One push of the thumb must drop both beaters of a hand mixer. Datum: housing underside midway between the beaters; x toward the heel, z up; mm.

- Beaters: 3 wide tips at z 42, y ±17.3, in 5.1 bores that open at z 39.5. Each needs at least 4 of push; their springs should not let go together.
- Handle: 18.8 round opening at x -14.5, top surface near z 131.
- Return spring: 13 across, standing on a shelf at z 105.5, 31.5 long at rest.
- Housing stops: they face down at z 118, and up at z 108.
- Gearbox roof: slot at z 53.5, 42.4 wide, x -5.3 to -1.7.
- Speed switch: at every speed a rib of 9 inside radius about z 119, x -2.4 to 0.5, lies below the pivot. It must block the push within 1; at off it is gone.
- Push 40 N, at times 100 N.
- 200,000 a year.

Button, stem and prongs move together, so I mould them as one piece in flame-retardant ABS, coloured to be found at a glance.

The 18 mm button is hollow and houses the spring. A 3 mm collar under it, 24 mm wide, meets the stops at both ends of the 7 mm stroke. From there a flat stem, 3 mm thick, runs down through the roof slot to a foot 42 mm wide. It leans 2 degrees, so each half of the mould draws cleanly off one face.

Two prongs, 3.2 mm across, fit the bores and follow the beaters in. One starts 1 mm above its tip and the other 2.5 mm, so they push 6 and 4.5 mm and the springs give way in turn.

A tooth on the back of the stem ends at z 110.6, about half a millimetre over the switch's rib. It lands there before a prong touches anything. A side slide frees it from the mould.

The part in CadQuery (millimetres):

```python
"""Ejector."""

from math import cos, radians, sin, tan
import cadquery as cq

WALL = 2
PLAY = 0.2
RIB_DRAFT = 0.6
TIP_Z = 42
MODULE = 1
TEETH = 27
STARTS = 2
HELIX = 20
WHEEL_R = MODULE * TEETH / cos(radians(HELIX)) / 2
WORM_R = MODULE * STARTS / sin(radians(HELIX)) / 2
BEATER_Y = WHEEL_R + WORM_R
SOCKETS = [(0, -BEATER_Y), (0, BEATER_Y)]
BUTTON_X, BUTTON_D, BUTTON_Z, STROKE = -14.5, 18, 139, 7
COLLAR_X, COLLAR_Z, COLLAR_W, STEM_X, STEM_T, STEM_LEAN = -26.5, 115, 24, -4, 3, 2
COLLAR_TOP = COLLAR_Z + STEM_T
FOOT_Z, FOOT_T, FOOT_L, FOOT_W, PRONG_D, PRONG_GAPS = 49, 3, 7.5, 42, 3.2, (1, 2.5)  # one beater is freed after the other
TOOTH_Z, TOOTH_L, TOOTH_W = 110.6, 4, 3  # it passes the speed switch's rib only at off


def stem_x(z):
    """The back of the ejector's leaning stem at that height."""
    return STEM_X + (COLLAR_Z - z) * tan(radians(STEM_LEAN))


def button_bore():
    return cq.Solid.makeCone(
        BUTTON_D / 2 - WALL + PLAY,
        BUTTON_D / 2 - WALL - PLAY,
        BUTTON_Z - WALL - COLLAR_Z,
        cq.Vector(BUTTON_X, 0, COLLAR_Z),
    )


knee = FOOT_Z + FOOT_T
button = (
    cq.Workplane("XY", origin=(BUTTON_X, 0, COLLAR_TOP))
    .circle(BUTTON_D / 2)
    .extrude(BUTTON_Z - COLLAR_TOP, taper=RIB_DRAFT)
    .faces(">Z")
    .edges()
    .fillet(0.8)
)
collar = cq.Workplane("XY", origin=(COLLAR_X, 0, COLLAR_Z)).box(
    STEM_X - COLLAR_X, COLLAR_W, STEM_T, centered=(False, True, False)
)
sections = [
    cq.Workplane("XY", origin=(stem_x(z) - STEM_T / 2, 0, z)).rect(STEM_T, width).val()
    for z, width in ((COLLAR_Z, COLLAR_W), (knee + 2 * STROKE, FOOT_W - 0.4), (knee, FOOT_W))
]
stem = cq.Solid.makeLoft(sections, True)
foot = cq.Workplane("XY", origin=(stem_x(knee) - STEM_T, 0, FOOT_Z)).box(
    FOOT_L, FOOT_W, FOOT_T, centered=(False, True, False)
)
tooth = (
    cq.Workplane("XY", origin=(STEM_X - 0.5, 0, TOOTH_Z))
    .center((TOOTH_L + 0.5) / 2, 0)
    .rect(TOOTH_L + 0.5, TOOTH_W)
    .extrude(COLLAR_TOP - TOOTH_Z, taper=RIB_DRAFT)
)
ejector = button.union(collar).cut(cq.Workplane(obj=button_bore()))
ejector = ejector.union(cq.Workplane(obj=stem)).union(foot).union(tooth)
for socket, gap in zip(SOCKETS, PRONG_GAPS):  # the prongs follow the beaters into the wheels
    prong = cq.Solid.makeCone(
        PRONG_D / 2, PRONG_D / 2 + 0.2, FOOT_Z - TIP_Z - gap, cq.Vector(*socket, TIP_Z + gap)
    )
    ejector = ejector.union(cq.Workplane(obj=prong))

result = ejector
```
